- Magnet body of a spring-applied holding brake in a servo motor: its coil pulls a steel armature over a 0.15 mm gap, against the springs.
- Datum: shaft axis and the housing floor that its back rests on; 30 mm of length is free. Angles from +x, seen from behind.
- Housing: 77.3 mm seat; M4 screws at radius 35, 30/150/270°; 3 mm dowel at 90°. The same three places hold the friction plate in front.
- Coil: 45.4 to 63.6 mm across, 21.5 long; two leads leave rearward to a 7 mm socket at radius 29.3, 328°.
- Six springs, 6.5 mm across, 18.15 long when fitted, 566 N together.
- Shaft: 20 mm.
- A 40 mm bearing sits 0.5 mm behind the floor's face; heat (0.15) and tolerances (0.3) may bring it 0.45 mm toward the brake.
- Leads and their sockets pass the rim: 15.3 wide down to radius 35.2 (328°), 7 wide down to 36.7 (212°).
- Slip torque 13.4 N m. 10,000 a year.

The body is a magnetic circuit, so it has to be soft iron, with a deep ring pocket for the coil. Milling that from bar wastes about 40 % of the metal. Pressed and sintered iron powder brings the pocket, the channels for the leads and the bearing's relief in one stroke.

The pocket runs from 45 to 64 mm and is 22.5 deep, which leaves 6 mm of iron behind the coil in a length of 28.5. The springs stand in the inner pole, in pockets 7 mm wide and 18 deep, so they push near the axis and take no room from the coil. The poles are ground, because the gap is only 0.15 mm.

The back has a relief 42 mm across and 0.7 deep for the sliding bearing, which would otherwise come within 0.05 mm; so 0.75 mm is left. The rim's channels have their floor at radius 35, so the brake can be lowered over the sockets.

Each M4 hole goes right through and is tapped from both ends: one drilling serves the plate's screw and the housing's. Later the same threads take a puller.

The part in OpenSCAD (millimetres):

```openscad
// Brake body. Its poles lie on z = 0.

$fn = 192;
eps = 0.01;

PITCH = 0.7;  // M4
FLOOR_Z = 177;
FLOOR_BACK = 182;
BAY_ANGLES = [19, 58];
// mains and signal leads pass 58 degrees to either side of the bottom
PHASE_ANGLE = 270 + BAY_ANGLES[1];
SWITCH_ANGLE = 270 - BAY_ANGLES[1];
SMALL_PLUG = [2, 2.8, 4.2, 10, 4];
BRAKE_WAY = [29.3, PHASE_ANGLE];
SOCKET_TOP = FLOOR_BACK + 4;  // all three sockets stand this far through the rear housing's floor
SMALL_SOCKET_Z = SOCKET_TOP - SMALL_PLUG[3];
BRAKE_D = 77;
BRAKE_BORE = 22;
BRAKE_L = 28.5;
BRAKE_EDGE = 0.6;
COIL_POCKET = [45, 64, 22.5];  // inside, outside, depth
// in the back: room for the rear bearing to slide as the housing warms
RELIEF_D = 42;
RELIEF_DEPTH = 0.7;
RELIEF_DRAFT = 10;
BRAKE_SCREWS = [for (k = [0:2]) [35, 30 + 120 * k]];
BRAKE_THREAD = 9.5;
BRAKE_DOWEL = [35, 90];
DOWEL_IN = 7;
DOWEL_SEAT = 2.98;
// channels for these leads and their sockets: angle and width
LEAD_NOTCHES = [[PHASE_ANGLE, 19], [SWITCH_ANGLE, 9]];
LEAD_NOTCH_FLOOR = 35;
SPRINGS = [for (k = [0:5]) [16.5, 60 * k]];
SPRING_POCKET = 7;
SPRING_DEPTH = 18;
BRAKE_LEAD_HOLE = 1.9;
BRAKE_SOCKET_SEAT = 7.1;

function rise(length, angle) = length * tan(angle);

function in_row(ways, pitch) = [for (k = [0:ways - 1]) pitch * (k - (ways - 1) / 2)];

// Half a section (radius, z), to be revolved about z.
BRAKE_SECTION = [
    [BRAKE_BORE / 2, 0],
    [COIL_POCKET[0] / 2, 0],
    [COIL_POCKET[0] / 2, COIL_POCKET[2]],
    [COIL_POCKET[1] / 2, COIL_POCKET[2]],
    [COIL_POCKET[1] / 2, 0],
    [BRAKE_D / 2, 0],
    [BRAKE_D / 2, BRAKE_L - BRAKE_EDGE],
    [BRAKE_D / 2 - BRAKE_EDGE, BRAKE_L],
    [RELIEF_D / 2 + rise(RELIEF_DEPTH, RELIEF_DRAFT), BRAKE_L],
    [RELIEF_D / 2, BRAKE_L - RELIEF_DEPTH],
    [BRAKE_BORE / 2, BRAKE_L - RELIEF_DEPTH]
];

// Places its children at way (radius, angle), so far anticlockwise along the tangent.
module beside(way, across = 0) {
    rotate(way[1]) translate([way[0], across, 0]) children();
}

// A notch that is open outward.
module rim_notch(floor, width, angle, corner = 1) {
    rotate(angle) hull() {
        for (side = [-1, 1])
            translate([floor + corner, side * (width / 2 - corner)]) circle(corner);
        translate([BRAKE_D / 2, -width / 2]) square([5, width]);
    }
}

// A hole down from the back.
module back_hole(d, depth) {
    translate([0, 0, BRAKE_L - depth]) cylinder(d = d, h = depth + eps);
}

difference() {
    rotate_extrude() polygon(BRAKE_SECTION);

    for (notch = LEAD_NOTCHES)
        translate([0, 0, -eps]) linear_extrude(BRAKE_L + 2 * eps)
            rim_notch(LEAD_NOTCH_FLOOR, notch[1], notch[0]);

    beside(BRAKE_WAY) back_hole(BRAKE_SOCKET_SEAT, FLOOR_Z - SMALL_SOCKET_Z);
    for (across = in_row(SMALL_PLUG[0], SMALL_PLUG[1]))
        beside(BRAKE_WAY, across) back_hole(BRAKE_LEAD_HOLE, BRAKE_L - COIL_POCKET[2] + eps);

    beside(BRAKE_DOWEL) {
        sink = DOWEL_SEAT / 2 + 0.3;
        back_hole(DOWEL_SEAT, DOWEL_IN + 1.5);
        translate([0, 0, BRAKE_L - sink]) cylinder(r1 = 0, r2 = sink + eps, h = sink + eps);
    }

    for (spring = SPRINGS)
        beside(spring) translate([0, 0, -eps]) cylinder(d = SPRING_POCKET, h = SPRING_DEPTH + eps);

    // one drilled hole, tapped from both ends
    for (screw = BRAKE_SCREWS)
        beside(screw) {
            back_hole(4 - PITCH, BRAKE_L + eps);
            back_hole(4, BRAKE_THREAD);
            translate([0, 0, -eps]) cylinder(d = 4, h = BRAKE_THREAD + eps);
        }
}
```
